On top of a patrol robot's mast, one part joins four posts (M8 at x ±100, y ±100 from its centre) to the turning head and a fixed sensor tube. Above sits a bearing 120 across with eight M5 threads on a 105 circle; below, the tube's foot has a 90 mm spigot and shares those screws; a pan motor (12 mm boss, M3 at ±15.5) stands 82.5 behind the centre, its module 1.5 pinion meshing with a gear on the bearing. It also takes a cover ring (four M4 on a 340 circle), an M8 sensor at radius 112, -112.5 degrees, and three boxes below (M4 at (-120, ±42), (120, ±37) and (-45, 83 and 147)), and lets a key up at radius 174, at 43, 127, -65 and -125 degrees. A 200 N push 386 above it is the worst load; 100 a year, inside a cover with 200 of radius free.

The gears set the accuracy. Each tooth is thinned by 0.1, so the mesh binds if the centres close by 0.2 / (2 x tan 20) = 0.27 mm. I therefore laser the 360 mm disc from 6061-T6, then machine the bearing's recess, the 90 bore and the motor's 12 hole in one set-up, which holds their centres to 0.1.

The plate is 8 thick. The recess, 2 deep, centres the bearing and leaves 6 under it. The push gives 200 x 386 = 77 N m, or 386 N on each pair of posts. Each post's 193 N, 81 mm out from the bearing's edge, bends a strip 100 wide to about 26 MPa where the recess leaves 6, about a tenth of the alloy's yield. The strip, 8 thick from there out, gives about 0.12 mm at the post, so the plate stays stiff under the gears.

The small threads are tapped straight into the plate, which saves nuts in a place that is hard to reach. The four key holes are 18 wide and break out at the rim.

The model, in build123d:

```python
"""Head plate. Its recess centres the pan bearing, its bore the post foot, and a reamed hole the motor: the gears' centres hold to 0.1, and would bind at 0.27."""

import math
from build123d import *

SIDES = (1, -1)  # right, left
CUT = Mode.SUBTRACT
HEAD_YAW = -5
ACCESS_D = 9
POST_XY = 100
HEAD_PLATE_T = 8
HEAD_PLATE_BORE = 90
PAN_SEAT = 2
PAN_MOTOR_BOSS = 12
PAN_BEARING, PAN_PCDS = (55, 120, 15), (65, 105)  # crossed-roller ring RU85
GEAR_MODULE = 1.5
GEAR_TEETH = 90
PINION_TEETH = 20
RIB_R = 174
RIB_ANGLES = (48, 132, -60, -120)
NECK_SCREW_R = 170
PAN_HOME = (112, -112.5)
HOME_HOLE = 8.5
CLEAR = {3: 3.4, 4: 4.5, 5: 5.5, 6: 6.6, 8: 9, 10: 10.5}
LEAD_IN = 0.5
UNITS = {
    "Servo driver": ((92, 76, 34), "deck", [(202, -130), (202, -20), (202, 90)]),
    "Converter": ((92, 80, 38), "deck", [(-202, 95)]),
    "Safety relay": ((92, 60, 50), "deck", [(-202, -135)]),
    "Contactor": ((56, 46, 62), "deck", [(0, -75), (0, -149)]),
    "Precharge relay": ((56, 30, 26), "deck", [(0, 87)]),
    "Fuse box": ((70, 70, 36), "deck", [(0, 10)]),
    "Harness socket": ((44, 40, 24), "deck", [(-110, 185), (-190, -214)]),
    "Computer": ((140, 124, 62), "lower", [(0, 0)]),
    "Recorder": ((64, 96, 40), "lower", [(168, 0)]),
    "Network switch": ((64, 96, 28), "lower", [(-168, 0)]),
    "Router": ((60, 110, 28), "upper", [(0, 0)]),
    "Amplifier": ((46, 80, 24), "upper", [(160, 0)]),
    "Navigation unit": ((46, 60, 22), "upper", [(-160, 0)]),
    "Fuse block": ((46, 70, 26), "head plate", [(-120, 0)]),
    "Lidar interface": ((46, 50, 24), "head plate", [(-45, -115)]),
    "Pan driver": ((40, 60, 22), "head plate", [(120, 0)]),
    "Tilt driver": ((40, 60, 22), "turntable", [(140, 0)]),
}
UNIT_EAR = 7
PINION_Y = -GEAR_MODULE * (GEAR_TEETH + PINION_TEETH) / 2
PAN_SEAT_R = PAN_BEARING[1] / 2 + 0.02
UP = (Align.CENTER, Align.CENTER, Align.MIN)


def chamfered(corners):
    """The points of a turned piece's half section; a third number is that corner's chamfer."""
    points = []
    for before, corner, after in zip(corners[-1:] + corners, corners, corners[1:] + corners[:1]):
        for other in (before, after) if len(corner) > 2 else (corner,):
            share = corner[2] / math.dist(other[:2], corner[:2]) if len(corner) > 2 else 0
            points.append(tuple(corner[k] + (other[k] - corner[k]) * share for k in (0, 1)))
    return points


def section(corners):
    """A half section through (r, z), to revolve about z."""
    return Plane.XZ * Face(Wire.make_polygon(chamfered(corners)))


def bolt_circle(pcd, count, start=0):
    return [polar(pcd / 2, start + 360 * k / count) for k in range(count)]


def polar(radius, angle):
    return radius * math.cos(math.radians(angle)), radius * math.sin(math.radians(angle))


ACCESS_ANGLES = [a + HEAD_YAW for a in RIB_ANGLES]


def unit_screws(level):
    return [(x, y + side * (size[1] / 2 + UNIT_EAR)) for size, on, spots in UNITS.values() if on == level for x, y in spots for side in SIDES]


POSTS = [(sx * POST_XY, sy * POST_XY) for sy in SIDES for sx in SIDES]
PAN_MOTOR_SCREWS = [(x, PINION_Y + y) for x, y in bolt_circle(31, 2)]

floor, top = HEAD_PLATE_T - PAN_SEAT, HEAD_PLATE_T
with BuildPart() as disc:
    Cylinder(180, HEAD_PLATE_T, align=UP)
    Hole(HEAD_PLATE_BORE / 2)
    revolve(section([(0, floor), (PAN_SEAT_R, floor), (PAN_SEAT_R, top - LEAD_IN), (PAN_SEAT_R + LEAD_IN, top), (0, top)]), mode=CUT)
    with Locations(*POSTS):
        Hole(CLEAR[8] / 2)
    with PolarLocations(PAN_PCDS[1] / 2, 8):
        Hole(CLEAR[5] / 2)
    with Locations(*bolt_circle(2 * NECK_SCREW_R, 4), *[(x, -y) for x, y in unit_screws("head plate")]):
        Hole(4 / 2)
    with Locations(*[polar(RIB_R + 3, a) for a in ACCESS_ANGLES]):
        Hole(ACCESS_D)
    with Locations((0, PINION_Y)):
        Hole(PAN_MOTOR_BOSS / 2)
    with Locations(*PAN_MOTOR_SCREWS):
        Hole(CLEAR[3] / 2)
    with Locations(polar(*PAN_HOME)):
        Hole(HOME_HOLE / 2)

result = disc.part
```
